Design the cover that seals the vacuum side of a pressure capsule. Zero height is the top face of the capsule's wall, alloy 625, 52 mm outside and 48.2 mm inside; positions are x, y from the axis.

Below, at -7.2, lies a ceramic disc. Four nested wave washers, 47 x 38 mm, rest on it and must be held at 3.7 mm total height, where they push back with about 750 N.

The cover carries, all vacuum-tight:
- two feedthroughs with 5 mm sleeves, 3 mm long below their flanges, at (10, 0) and (-16, 0);
- a 2 mm pin, passing through to the disc, at (-9, -9);
- a pump-out tube, 5 mm outside and 3.4 mm inside, at (11, -11);
- a getter cup, 9.6 mm outside and 8 mm inside, on the axis, open to the vacuum.

Two 3 mm posts at (0, ±18) hold a circuit board above. Air presses from outside, and the capsule is baked at 250 °C. Yearly need: 4,000.

Alloy 625 matches the wall it is welded to, so the joint stays quiet through the bake. The lid is turned, then its off-centre holes are milled.

A 3 mm plate, 52 mm across, ends flush with the wall for an edge weld. Under it a skirt reaches 3.5 mm down, which leaves the washers exactly 3.7 mm. The skirt is 48 mm outside, for 0.1 mm of play all round, and has a 0.5 mm lead-in. Its 38 mm bore matches the washers and clears the outer feedthrough's hole by 0.5 mm.

Brazed parts get 0.05 mm of play on diameter. So do the feedthroughs' sleeves, but these are welded in after the braze, whose heat would ruin their glass. Cup and pump-out tube stand in seats 2.4 mm deep, on ledges 0.6 and 0.8 mm wide, with open holes to the vacuum. The post holes are blind, 2 mm deep, so they add no leak path. Air pressure bends the plate at only about 1.24 × 0.1 × (19/3)² = 5 MPa, more beside the holes. The washers push the other way, and harder: 750 N at a mean radius of 21.25 mm, 4.75 mm inside the rim's weld, gives 750 / (2π × 21.25) × 4.75 = 27 N·mm per mm, so at most 6 × 27 / 3² = 18 MPa. Even doubled beside the holes, that is far below the 270 MPa or more at which alloy 625 yields.

The part in build123d (millimetres):

```python
"""Lid."""

from build123d import *

BRAZE_PLAY = 0.05
SENSOR_D = 52
DISC_D = 48
CONTACTS = [(10, 0), (-16, 0)]
KEY_AT = (-9, -9)
KEY_D = 2
LID_T, SKIRT_H, SKIRT_BORE, SKIRT_LEAD = 3, 3.5, 38, 0.5
SLEEVE_D = 5
POSTS = [(0, 18), (0, -18)]
POST_D = 3
POST_SINK = 2
PUMP_AT = (11, -11)
PUMP_D = 5
PUMP_WALL = 0.8
PUMP_SINK = 2.4
CUP_D = 9.6
CUP_WALL = 0.8
CUP_SINK = 2.4
CUP_BORE = CUP_D - 2 * CUP_WALL
UP, DOWN = (Align.CENTER, Align.CENTER, Align.MIN), (Align.CENTER, Align.CENTER, Align.MAX)

with BuildPart() as lid:
    Cylinder(DISC_D / 2, SKIRT_H, align=DOWN)
    chamfer(lid.edges().sort_by(Axis.Z)[0], SKIRT_LEAD)
    Hole(SKIRT_BORE / 2)
    Cylinder(SENSOR_D / 2, LID_T, align=UP)
    with Locations((0, 0, LID_T)):
        CounterBoreHole(CUP_BORE / 2 + 0.2, (CUP_D + BRAZE_PLAY) / 2, CUP_SINK)
        with Locations(*CONTACTS):
            Hole((SLEEVE_D + BRAZE_PLAY) / 2)
        with Locations(*POSTS):
            Hole((POST_D + BRAZE_PLAY) / 2, POST_SINK)
        with Locations(KEY_AT):
            Hole((KEY_D + BRAZE_PLAY) / 2)
        with Locations(PUMP_AT):
            CounterBoreHole(PUMP_D / 2 - PUMP_WALL, (PUMP_D + BRAZE_PLAY) / 2, PUMP_SINK)

result = lid.part
```
